A transformer's output winding is spread over three coils. This disc is the top coil's share.

- Connection: extended delta, 15.4 V a turn. Line voltage 630 V within 2%, shifted 7.5° from the primary star, within 0.5°.
- Current: 39.7 A in the delta part, 68.7 A in the extension.
- Support: sticks whose outline is a rounded rectangle, R150 about centres 108 in front of and behind the coil's axis and 32 above and below it.
- Room: rim within R210 of those centres; 46 along the axis for each disc, including a 10 mm air gap.
- Terminals: three tabs, 25 x 3, leave at the front. Two point 40° and 9° upward from the upper front centre, one 8° downward from the lower. Their feet are welded to the conductor.
- Clamping: 3 kN endwise on each long flat.
- Cooling: 40 °C fan air, 115 K average rise.
- Need: 450 a year.

With a turns in the delta and b in the extension, the line voltage is 15.4 × √(a² + 3b² + 3ab). Eleven and 18 turns give 632 V and 7.7°.

I wind all 29 turns from one aluminium strip, 35.7 x 1.25, in aramid paper. The strip is as wide as the disc, 36, so neighbouring turns differ by only 15.4 V and both edges face the cooling air. At 68.7 A the density is 68.7 / 44.6 = 1.5 A/mm². The delta part could be thinner, but changing strip would need a joint.

Tabs lie on turns 1, 11 and 29. Each foot takes space between turns, and whatever is wound later climbs over it, so the rim rises from R197 to about R202 there, inside the 210 limit. Paper flags 45 wide lie under the feet, and the last one stands out across the air gap. Six turns of glass tape hold the rim.

The model, in OpenSCAD:

```openscad
// Secondary disc 2C.

$fn = 360;
eps = 0.01;

CENTRE_Y = 108;
CENTRE_Z = 32;
DISC_BORE_R = 150.4;
DISC_W = 36;
DISC_GAP = 10;
FLAG_W = 45;  // aramid paper under each welded turn of a disc; the last stands out across the gap
FLAG_T = 0.5;
FLAG_PLAY = 0.5;
NARROW_TURNS = [11, 18];  // delta part and extension
DISC_PAPER = 0.3;  // lapped aramid, both sides together; the covered strip is as wide as the disc
DISC_STRIP_T = 1.25;
RIM_BAND_TURNS = 6;
RIM_TAPE_T = 0.25;
TAB_W = 25;
TAB_T = 3;
TAB_HOLE_R = 257;
TAB_FOOT = 36;  // half hard (H14); the foot is cold pressure welded across one turn, and the bend lies outside the disc
TAB_BEND = 3;
TAB_REACH = [61, 89, 105];  // turn to hole: finish tab, middle shift tab and start tab, from the top
turns = NARROW_TURNS[0] + NARROW_TURNS[1];
TAB_TURNS = [turns, NARROW_TURNS[0], 1];  // the turns on which those tabs lie
FOOT_PAD_T = 1;  // tape over a foot; it tapers out to the flag's width, as a ramp for the next turn
LASH_AT = -61;
LASH_T = 1;
LASHED = [false, true, true];
ROW_PITCH = 70;  // staggered rows round the front of the coil
ROW_SHIFT = 37;

band = RIM_BAND_TURNS * RIM_TAPE_T;

// The radial build of so many turns.
function build_of(turns) = turns * (DISC_STRIP_T + DISC_PAPER);

// The outline of the coil's layer with corner radius r.
module oval(r) {
    offset(r = r)
        square([2 * CENTRE_Y, 2 * CENTRE_Z], center = true);
}

// Puts the origin at the hole of a tab (row 0 is the highest), with x the way the tab points.
// The turn under its foot places it.
module terminal(row) {
    arc = ROW_SHIFT + (2.5 - 2 * row) * ROW_PITCH;
    straight = max(-CENTRE_Z, min(CENTRE_Z, arc));
    angle = (arc - straight) / TAB_HOLE_R * 180 / PI;
    r = DISC_BORE_R + FLAG_T + build_of(TAB_TURNS[row]) + TAB_REACH[row];
    translate([-CENTRE_Y, straight])
        rotate(180 - angle)
            translate([r, 0])
                children();
}

// The outline of the turns and the band that pass over a tab's foot.
module over_foot(row) {
    over = FOOT_PAD_T + build_of(turns - TAB_TURNS[row]) + (LASHED[row] ? LASH_T : 0) + band;
    translate([TAB_T / 2 - TAB_REACH[row], 0])
        offset(r = over)
            square([TAB_T, TAB_W], center = true);
}

// What lies between the disc's turns at a tab whose hole is the origin:
// the padded foot, and the ends of the lashing.
module wound_in(row) {
    root = -TAB_REACH[row];
    top = TAB_T + FOOT_PAD_T - TAB_REACH[row];
    depth = TAB_FOOT + FOOT_PAD_T - TAB_BEND;
    translate([0, 0, DISC_W / 2 - depth])
        linear_extrude(depth + eps) {
            polygon([
                [root, -FLAG_W / 2],
                [top, -TAB_W / 2 - FOOT_PAD_T],
                [top, TAB_W / 2 + FOOT_PAD_T],
                [root, FLAG_W / 2]
            ]);
            if (LASHED[row])
                translate([LASH_AT, -TAB_W / 2])
                    square([LASH_T, TAB_W]);
        }
}

// The last flag, which stands out across the gap.
module flag() {
    under = -TAB_REACH[0] - build_of(1);
    translate([under - FLAG_T, -FLAG_W / 2, DISC_W / 2 - eps])
        cube([FLAG_T, FLAG_W, DISC_GAP - FLAG_PLAY + eps]);
}

rotate([90, 0, 90])
    union() {
        difference() {
            linear_extrude(DISC_W, center = true)
                difference() {
                    hull() {
                        oval(DISC_BORE_R + build_of(turns) + band);
                        for (row = [0 : 2])
                            terminal(row) over_foot(row);
                    }
                    oval(DISC_BORE_R);
                }
            for (row = [0 : 2])
                terminal(row) wound_in(row);
        }
        terminal(0) flag();
    }
```
